A rocker in a stepper links the two pedals, tilting about 16 degrees each way at every step. Two of these parts carry it, one from each end of its hub.

Interfaces, measured from the hub's middle:

- hub of glass-filled nylon, 18 mm bore, 24 mm outside diameter, end faces at ±23.4 mm;
- fixed zinc-plated steel tube through it, 14 mm in diameter;
- steel side plates with their inner faces at ±26.3 mm.

The rocker presses down with 3,000 N in all, and pushes endways with about 300 N. It should turn freely, with 0.8 mm of total end play. Nothing holds the parts in but their own fit and the plates. Dust and no regular greasing; 100,000 a year.

Glass-filled nylon running on the tube would scour its zinc, so I put acetal between them, injection moulded.

Each bush takes 1,500 N. An 18 mm length in the hub gives 1,500/(14 x 18) = 6 MPa, modest for slow rocking, and two of them fit in the 46.8 mm hub with room between. The bore is 14.3 mm at its tightest and opens slightly toward both ends, because two core pins need draft.

The outside is 18.09 mm, a light press fit. It only has to hold during assembly, since in use the flange is trapped between hub and plate. That flange is 2.5 mm thick, which leaves 0.4 mm at each end, the 0.8 mm asked for. At 26 mm across it covers the hub's end, so the nylon never rubs on the plate. A chamfer leads the bush into its seat.

The part in FreeCAD (millimetres):

```python
"""Rocker bush. z = 0 is the hub's end face, not its middle; z runs into the hub, and the flange lies below 0."""

from math import radians, tan
import FreeCAD as App
import Part
from FreeCAD import Vector

PRESS = 0.09
PLAY = 0.3
BUSH_L = 18
BUSH_FLANGE = 2.5
THRUST_D = 26  # flange of the bush, between hub and plate
PIN_D = 14
HUB_BORE = 18


def taper(depth, angle):
    return depth * tan(radians(angle))


bore = PIN_D + PLAY
seat = HUB_BORE
length = BUSH_L
flange_d = THRUST_D
flange = BUSH_FLANGE
draft = 0.55

r, middle = (seat + PRESS) / 2, (length - flange) / 2
mouth = bore / 2 + taper(length - middle, draft)

profile = [
    (mouth + 0.3, -flange),
    (flange_d / 2, -flange),
    (flange_d / 2, 0),
    (r, 0),
    (r, length - 1),
    (r - 0.4, length),
    (mouth, length),
    (bore / 2, middle),
    (mouth, 0.3 - flange),
]
points = [Vector(x, 0, z) for x, z in profile]
face = Part.Face(Part.makePolygon(points + points[:1]))

result = face.revolve(Vector(0, 0, 0), Vector(0, 0, 1), 360)
Part.show(result)
```
